- Covers the ring of screws at a robot arm's seam, so that oil and crumbs do not gather round the heads.
- Groove: 10 mm wide, floor 128 mm in diameter, between skins of 141 mm. Datum: its middle plane.
- Twelve M5 cap heads stand in it at 7.5° + 30°k, 8.5 mm in diameter, their tops 68.7 mm from the axis.
- At two of the three seams the skin on the +z side turns past, at up to 120°/s.
- A mechanic takes it off by hand to reach the screws, and puts the same one back.
- Frying oil, degreaser, 40 °C air.
- 3,000 a year.

It has to stretch over a 141 mm skin, stay put without glue and live in frying oil. That points to moulded NBR.

The free inside diameter is 126.5 mm, so the band sits in its 128 mm groove with 1.2% of stretch. Its outside is moulded to 141 mm; stretched into place, it stands about 0.7 mm proud of the skins. On the +z side it stops 0.3 mm short of the groove's edge, and so does not rub on the turning skin.

Twelve pockets clear the heads by 0.3 mm on each side and leave 1.6 mm of rubber over them. They also keep the band from creeping round. I run them across the full width: the heads take up most of it anyway, and the core then draws straight out along the axis without undercuts.

CAD program (build123d, mm):

```python
"""Large band."""

from math import hypot
from types import SimpleNamespace as Sizes
from build123d import *

PITCH = {2: 0.4, 2.5: 0.45, 3: 0.5, 4: 0.7, 5: 0.8, 6: 1, 8: 1.25}
HEAD = {2: 3.8, 2.5: 4.5, 3: 5.5, 4: 7, 5: 8.5, 6: 10, 8: 13}
SPIGOT_PLAY = 0.04


def seam(name, radius, band, screw, length, count, spigot, nose, bore, phase=0.25, link_seat=26, play=SPIGOT_PLAY):
    s = Sizes(**locals())
    s.lip = radius - screw - 1.5  # outside of the socket's lip
    s.floor = -band / 2 - 1
    s.mouth = band / 2 + nose
    s.seat = s.lip - 0.3  # flats under the heads
    s.opening = spigot - 7
    s.pin = spigot - 3.5  # clocking dowel
    s.flats = s.angles = [(k + phase) * 360 / count for k in range(count)]
    s.groove = band / 2 + 0.2  # holds the sliding ring of a joint, or the O-ring of a link
    s.link_bore = spigot - 10
    s.link_circle, s.link_angles = spigot - 5.5, [a + 180 / count for a in s.angles[::2]]  # screws that hold a link end in its link
    s.thread = round(length - (s.seat - spigot) + 2 * PITCH[screw])
    return s


LARGE_SEAM = seam("Large", radius=70.5, band=10, screw=5, length=14, count=12, spigot=60, nose=4, bore=66)
BAND_STRETCH = 0.012


def spokes(radius, angles, z=0):
    """Places on a cylinder, z pointing outward."""
    return [Rot(0, 0, a) * Pos(radius, 0, z) * Rot(0, 90, 0) for a in angles]


def chamfered(profile):
    """The corners of a profile of (r, z) or (r, z, chamfer)."""
    points = []
    for before, (r, z, *size), after in zip(profile[-1:] + profile[:-1], profile, profile[1:] + profile[:1]):
        for other in (before, after) if size else ():
            share = size[0] / hypot(other[0] - r, other[1] - z)
            points.append((r + (other[0] - r) * share, z + (other[1] - z) * share))
        if not size:
            points.append((r, z))
    return points


def half_section(profile):
    with BuildSketch(Plane.XZ) as sketch:
        with BuildLine():
            Polyline(*chamfered(profile), close=True)
        make_face()
    return sketch.sketch


def ring_profile(inner, outer, z0, z1, edge=0):
    return [(r, z, edge) if edge and r else (r, z) for r, z in ((inner, z0), (outer, z0), (outer, z1), (inner, z1))]


s = LARGE_SEAM

with BuildPart() as part:
    revolve(half_section(ring_profile(s.lip * (1 - BAND_STRETCH), s.radius, -s.band / 2, s.band / 2 - 0.3)), Axis.Z)
    with Locations(*spokes(s.seat + s.screw + 0.2, s.angles)):  # pockets over the screw heads
        Box(s.band + 2, HEAD[s.screw] + 0.6, s.screw + 2, align=(Align.CENTER, Align.CENTER, Align.MAX), mode=Mode.SUBTRACT)

result = part.part
```
